A delivery robot's two drive wheels sit on rocking arms, left and right, which swing on one common cross shaft. Design that shaft. All x are measured from the robot's middle.

- It passes two side rails, from x 107 to 111 on each side, through reamed holes of 16.03 mm, and is pushed in from one side.
- Each arm runs on plain plastic bushes with a 16.06 mm bore, and fills x 118 to 150 with its flanges. A loose spacer, 6.8 mm long, lies between rail and arm.
- The arms must stay on the shaft, but come off in service with hand tools.
- The tyre's inner face stands at x 157.5, right beyond the shaft's end.
- Motion: 5.5 degrees each way, at every bump.
- Load on each arm: 220 N upward, and 47 N m of bending in a sideways skid.
- Wet floors; 2,000 a year.

Plain bushes want a hard, smooth journal, and the holes suit stock 16 mm shaft. I buy it ground to h6 and induction-hardened, so only the ends need turning.

Bending is worst at the rail's outer face: 47 N m from the skid plus 220 N × 23 mm, 52 N m in all. Over a section modulus of 402 mm³ that is 130 MPa, modest for this steel.

A screwed end cap would hardly fit in the 7.5 mm between arm and tyre. A circlip does. Its groove is 1.1 mm wide and 15.2 mm in diameter, and starts at x 150.2, which leaves the arm about 0.4 mm of play against its spacer. The shaft ends at x 154, so it is 308 mm long and clears the tyre by 3.5 mm. The grooves lie outside the arms, where there is almost no bending. Chamfers of 0.8 mm lead it through the rails. Oil alone would not keep off rust here: water off the floor washes it away and the bushes wipe it off. So the shaft must be bought in hardened stainless steel, X46Cr13, which is also stocked ground to h6.

CAD program (build123d, mm):

```python
"""Rocker shaft. It lies along z here, which is the robot's x; z = 0 is the robot's middle."""

from build123d import *

ROCKER_X = 134
ROCKER_W = 30
BUSH_FLANGE_T = 1
CLIP_GROOVE_D = 15.2
CLIP_GROOVE_W = 1.1
SHAFT_D, SHAFT_HALF, SHAFT_CHAMFER, ROCKER_PLAY = 16, 154, 0.8, 0.2
ROCKER_HALF = ROCKER_W / 2 + BUSH_FLANGE_T + ROCKER_PLAY
CLIP_X = ROCKER_X + ROCKER_HALF

with BuildPart() as shaft:
    Cylinder(SHAFT_D / 2, 2 * SHAFT_HALF)  # h6 as sold
    chamfer(shaft.edges().filter_by(GeomType.CIRCLE), SHAFT_CHAMFER)
    with Locations(*[(0, 0, s * (CLIP_X + CLIP_GROOVE_W / 2)) for s in (-1, 1)]):  # grooves for DIN 471 circlips
        Cylinder(SHAFT_D, CLIP_GROOVE_W, mode=Mode.SUBTRACT)
        Cylinder(CLIP_GROOVE_D / 2, CLIP_GROOVE_W)

result = shaft.part
```
